This is the floor of a payload skid under a small underwater vehicle; it carries an imaging sonar and steel trim weights between two upright side plates. Take the middle of its top face as datum, bow toward -y. The side plates' inner faces stand at x = +-167 mm, and each has holes for M5 screws at y = +-104, 6.35 below the top face. The 1 kg sonar stands on top and takes M4 screws from below at x = +-30, y = -74 and -107. Six weights of 80 x 24 mm and 0.12 kg hang underneath, each on two M5 screws 40 apart along x: two centred at x = -107, y = -116 and -91, four at x = -14, y = -40, -15, 10 and 35. It lives in sea water and is knocked about on deck. 100 are needed a year.

The load is under 2 kg, so sea water and handling decide the material. HDPE sheet, 12.7 mm thick, does not corrode and floats. A router cuts the outline and all upright holes without tooling.

The screws sit in two rows across and one group along the middle, so the plate is two cross bars joined by a spine 110 mm wide, with water free to pass between. Each bar ends 46 mm wide at the side plate.

A thread cut in the edge would creep. Each edge screw enters a 5.5 mm hole and pulls on a tapped stainless plate of 13 x 9.5 x 4.76 mm in a pocket, 9 mm in from the edge. The pocket's floor is 1.6 mm above the underside, which puts the nut's middle at 6.35 mm, in line with the screw. At 600 N of preload the HDPE sees 6 MPa. Spare holes are cut in the same pass.

The model, in CadQuery:

```python
"""Skid floor. z = 0 is its underside; the top face, the brief's datum, lies at z = 12.7."""

import cadquery as cq

CLEAR = {2.5: 2.9, 3: 3.4, 4: 4.5, 5: 5.5, 6: 6.6}
SIDES = (-1, 1)
CORNERS = [(sx, sy) for sy in SIDES for sx in SIDES]
PLATE, EDGE_R = 12.7, 1.5
INSIDE = 167
BAR_Y = 104
BAR_END, BAR_INNER, BAR_OUTER, BAR_NOTCH = (80, 126), (122, 88, 140), (115, 137, 250), (0, 122, 150)
SPINE = (55, 62)  # half width, and where it meets the bars
FLOOR_SPARES = [(135, BAR_Y), (62, 108)]
NUT_SEAT, NUT_POCKET, NUT_CORNER, EDGE_HOLE = 9, (6.6, 13.4), 1.7, 20  # a nut plate in a pocket takes each edge screw
NUT = (13, 9.5, 4.76)  # tapped M5; it bears on 99 mm2, twice as much as the screw's head
NUT_FLOOR = (PLATE - NUT[1]) / 2  # on it the nut lies in line with its screw
BALLAST_PITCH = 40
BALLAST_AT = [(-107, -116), (-107, -91), *[(-14, y) for y in (-40, -15, 10, 35)]]  # two level the vehicle; the four on the spine come off for fresh water
BALLAST_SPARES = [(-107, 91), (107, 91)]  # for other payloads
SONAR_Y = -59
SONAR_SCREWS = [(sx * 30, y) for sx in SIDES for y in (-15, -48)]


def outline(corners):
    """A polygon through (x, y, corner radius)."""
    points = [(x, y) for x, y, _ in corners]
    sketch = cq.Sketch().polygon(points + points[:1])
    for x, y, r in corners:
        sketch = sketch.vertices(cq.selectors.NearestToPointSelector((x, y, 0))).fillet(r).reset()
    return sketch


def four(points):
    return [(sx * x, sy * y) for x, y in points for sx, sy in CORNERS]


def nut_pockets(places):
    """Pockets, each for a nut plate that a screw through the side plate draws outward."""

    def inward(distance):
        return [(x - distance if x > 0 else x + distance, y) for x, y in places]

    floor = cq.Workplane("XY", origin=(0, 0, NUT_FLOOR))
    pockets = (
        floor.pushPoints(inward(NUT_SEAT + NUT_POCKET[0] / 2))
        .rect(*NUT_POCKET)
        .extrude(PLATE)
        .edges("|Z")
        .fillet(NUT_CORNER)
    )
    seats = (
        cq.Workplane("XY", origin=(0, 0, NUT_FLOOR))
        .pushPoints(inward(NUT_SEAT + NUT_CORNER))
        .slot2D(NUT_POCKET[1] + 2 * NUT_CORNER, 2 * NUT_CORNER, 90)
        .extrude(PLATE)
    )
    return pockets.union(seats)


BAR_EDGES = four([(INSIDE, BAR_Y)])
SONAR_BOLTS = [(x, SONAR_Y + y) for x, y in SONAR_SCREWS]
BALLAST_BOLTS = [(x + side * BALLAST_PITCH / 2, y) for x, y in BALLAST_AT + BALLAST_SPARES for side in SIDES]
FLOOR_HOLES = {CLEAR[4]: SONAR_BOLTS + four(FLOOR_SPARES), CLEAR[5]: BALLAST_BOLTS}

quarter = [(*SPINE, 25), BAR_INNER, (INSIDE, BAR_END[0], 2), (INSIDE, BAR_END[1], 2), BAR_OUTER]
half = [(x, -y, r) for x, y, r in reversed(quarter)] + quarter + [BAR_NOTCH]
plate = (
    cq.Workplane("XY")
    .placeSketch(outline(half + [(-x, -y, r) for x, y, r in half]))
    .extrude(PLATE)
    .faces("|Z")
    .edges()
    .fillet(EDGE_R)
    .cut(nut_pockets(BAR_EDGES))
)
for d, places in FLOOR_HOLES.items():
    plate = plate.cut(cq.Workplane("XY").pushPoints(places).circle(d / 2).extrude(PLATE))
for x, y in BAR_EDGES:
    plate = plate.cut(
        cq.Workplane("YZ", origin=(x, y, PLATE / 2))
        .circle(CLEAR[5] / 2)
        .extrude(-EDGE_HOLE if x > 0 else EDGE_HOLE)
    )

result = plate
```
